- The pitch control surface of a small drone, hinged behind a tailplane 514 mm wide. One each, 2,000 a year.
- Datum: the hinge line; x forward, z up, y to the left from the middle.
- Tailplane: rear face at x = 2, 7 mm high, centred on the hinge line.
- Hinges: four pin hinges with 2.5 mm shanks, 15 mm long, at y = ±85 and ±225.
- Horn: a 2 mm thick tongue at y = 153, from x = -6.5 to -19.5, glued in from above.
- Stiffening tube: 5 mm outside, 496 mm long, glued in along the span.
- Travel: 35° up, 20° down.
- Air load: up to 0.23 N m about the hinge at 28 m/s, all held by the one horn.
- Lies in the open, in rain and wet grass.
- Room behind the hinge: 70 mm.

The horn is far to one side, so the other end tries to lag behind it. Foam alone is soft in twist, and the tube has to carry most of it. That settles the section.

The surface is bead foam, 514 mm long and 52 mm deep behind the hinge. It is 7 mm high at the front to match the tailplane, swells to 8.5 mm at x = -24, and thins to 3.5 mm at the trailing edge, about as thin as beads fill. The thickest place is where the tube goes. Its groove opens downward, and the tube ends up 0.2 mm inside the underside with 3 mm of foam above it.

The front face stands 2 mm behind the hinge line. At 35° up its upper corner comes 0.4 mm ahead of that line, still 1.6 mm from the tailplane.

A slot right through takes the horn's tongue. The hinge holes, 2.5 mm and 16 mm deep, are drilled in a jig, as all four must share one line.

CAD program (CadQuery, mm):

```python
"""Elevator."""

import cadquery as cq

TAIL_TIP = 257
ELEVATOR_SECTION = ((-2, 3.5), (-24, 4.5), (-52, 0.5), (-52, -3), (-24, -4), (-2, -3.5))  # from its hinge line
ELEVATOR_TUBE, ELEVATOR_TUBE_D, ELEVATOR_TUBE_LENGTH = (-25, -1.3), 5, 496  # keeps the elevator from twisting
HINGE_GAP, HINGE_D, HINGE_LENGTH = 2, 2.5, 16
ELEVATOR_HINGES = (-225, -85, 85, 225)
HORN_THICK = 2
HORN_TONGUE = (-4, -17, 4)
ELEVATOR_HORN_X = -2.5
ELEVATOR_HORN_Y = 154


def groove(x, z, d, length):
    """A channel along y with a round top about x, z, open downward."""
    r = d / 2
    return (
        cq.Workplane("XZ")
        .moveTo(x - r, z - 30)
        .lineTo(x - r, z)
        .threePointArc((x, z + r), (x + r, z))
        .lineTo(x + r, z - 30)
        .close()
        .extrude(length / 2, both=True)
    )


def horn_slot(x, y):
    front, rear, _ = HORN_TONGUE
    x0, x1 = x + rear - 0.5, x + front + 1.5
    return cq.Workplane("XY").box(x1 - x0, HORN_THICK, 40).translate(((x0 + x1) / 2, y, 0))


hinge_bores = (
    cq.Workplane("YZ", origin=(-HINGE_GAP, 0, 0))
    .pushPoints([(y, 0) for y in ELEVATOR_HINGES])
    .circle(HINGE_D / 2)
    .extrude(-HINGE_LENGTH)
)

result = (
    cq.Workplane("XZ")
    .polyline(ELEVATOR_SECTION)
    .close()
    .extrude(TAIL_TIP, both=True)
    .cut(horn_slot(ELEVATOR_HORN_X, ELEVATOR_HORN_Y - HORN_THICK / 2))
    .cut(groove(*ELEVATOR_TUBE, ELEVATOR_TUBE_D + 0.1, ELEVATOR_TUBE_LENGTH + 2))
    .cut(hinge_bores)
)
```
